A breaker's cable bolts need a lid that comes off for tightening and keeps fingers out from the front. One design must serve the top and bottom ends. Measure from the case's end, its centre line and its front face.

- The case is 106 mm wide at the end and widens to 112 mm by 25 mm in.
- The main cover begins 27.5 mm from the end; the lid should lie flush with it.
- M4 threads wait at ±48.5 mm, 20.5 mm from the end, their faces 4 mm behind the front.
- Panel screws with 8 mm heads, at ±18 mm and 18.5 mm from the end, must stay reachable with the lid on.
- Three loose insulating screens stand 3 mm from the end, with front edges 6 mm behind the front. The lid must keep them in.
- Live bolt heads lie 47 mm behind the front, at 660 V and about 100 °C.
- Quantity: 60,000 a year.

The screws lie evenly about the centre line at both ends, so a lid with its holes in mirrored pairs fits either one. It is moulded in BMC, an insulator that stands the heat of the terminals.

The plate is 4 mm thick where it meets the main cover, with a gap of about 0.5 mm at the front edge. Toward the case's end the front curves back, and the rear face slopes back with it, leaving about 2 mm at the edge. At the screens the rear face lies about 5.5 mm behind the front, so they can slide only 0.5 mm.

Two 4.5 mm countersunk holes take flat-headed M4 screws, sunk in shallow corner recesses. Two 8.6 mm holes let the panel screws' 8 mm heads through, so the breaker can be mounted with its lids on. All holes run front to back, and the tool needs no slides.

The part in CadQuery (millimetres):

```python
"""Terminal cover."""

import cadquery as cq

WIDTH = 112
HEIGHT = 175
SEAM = 27
END_WIDTH = 106
END_TAPER = 25
DRAFT = 0.5
PITCH = 36
SIDES = (-1, 1)
MOUNT_Z = 18.5  # four M4 panel screws at 36 x 138
LID, LID_T, LID_SCREW_X, LID_SCREW_Z = 27.5, 4, 48.5, 20.5


def pocket(x, width, z0, z1, y0, y1, radius=1):
    """A moulded prism that narrows from y0 to y1."""
    face = cq.Sketch().rect(z1 - z0, width).vertices().fillet(radius)
    return (
        cq.Workplane("ZX", origin=(x, y0, (z0 + z1) / 2))
        .placeSketch(face)
        .extrude(y1 - y0, taper=DRAFT)
    )


def bore(x, z, size, y0, y1):
    return cq.Workplane("ZX", origin=(x, y0, z)).circle(size / 2).extrude(y1 - y0, taper=DRAFT)


def case_blank(y, angle):
    half = HEIGHT / 2
    plan = (
        cq.Sketch()
        .polygon([
            (END_WIDTH / 2, -half), (WIDTH / 2, END_TAPER - half),
            (WIDTH / 2, half - END_TAPER), (END_WIDTH / 2, half),
            (-END_WIDTH / 2, half), (-WIDTH / 2, half - END_TAPER),
            (-WIDTH / 2, END_TAPER - half), (-END_WIDTH / 2, -half),
            (END_WIDTH / 2, -half),
        ])
        .vertices("<X or >X").fillet(30).reset()
        .vertices("<Y or >Y").fillet(1.2).reset()
    )
    return cq.Workplane("XZ", origin=(0, SEAM, half)).placeSketch(plan).extrude(SEAM - y, taper=angle)


def lid_seat():
    return (
        cq.Workplane("YZ")
        .polyline([(-1, LID + 0.1), (LID_T, LID), (LID_T, 10), (LID_T + 2.3, -1), (-1, -1)])
        .close()
        .extrude(WIDTH, both=True)
    )


front = (
    cq.Sketch()
    .polygon([(0, LID - 0.4), (10, LID - 0.2), (10, -1), (4.3, -1), (0, 14), (0, LID - 0.4)])
    .vertices(cq.selectors.NearestToPointSelector((0, LID - 0.4, 0))).fillet(0.4).reset()
    .vertices(cq.selectors.NearestToPointSelector((0, 14, 0))).fillet(40).reset()
)

lid = (
    case_blank(0, 1)
    .intersect(lid_seat())
    .intersect(cq.Workplane("YZ").placeSketch(front).extrude(WIDTH, both=True))
)

for s in SIDES:
    lid = (
        lid
        .cut(pocket(s * PITCH / 2, 10.4, 3, MOUNT_Z + 5, -1, 0.8, 2.5))
        .cut(bore(s * PITCH / 2, MOUNT_Z, 8.6, 0, LID_T))
        .cut(pocket(s * (LID_SCREW_X + 5), 20, LID_SCREW_Z - 5.2, LID + 3, -1, 0.5))
    )
    lid = (
        lid
        .copyWorkplane(cq.Workplane("XZ", origin=(s * LID_SCREW_X, 0.5, LID_SCREW_Z)))
        .pushPoints([(0, 0)])
        .cskHole(4.5, 8, 90)
    )

result = lid
```
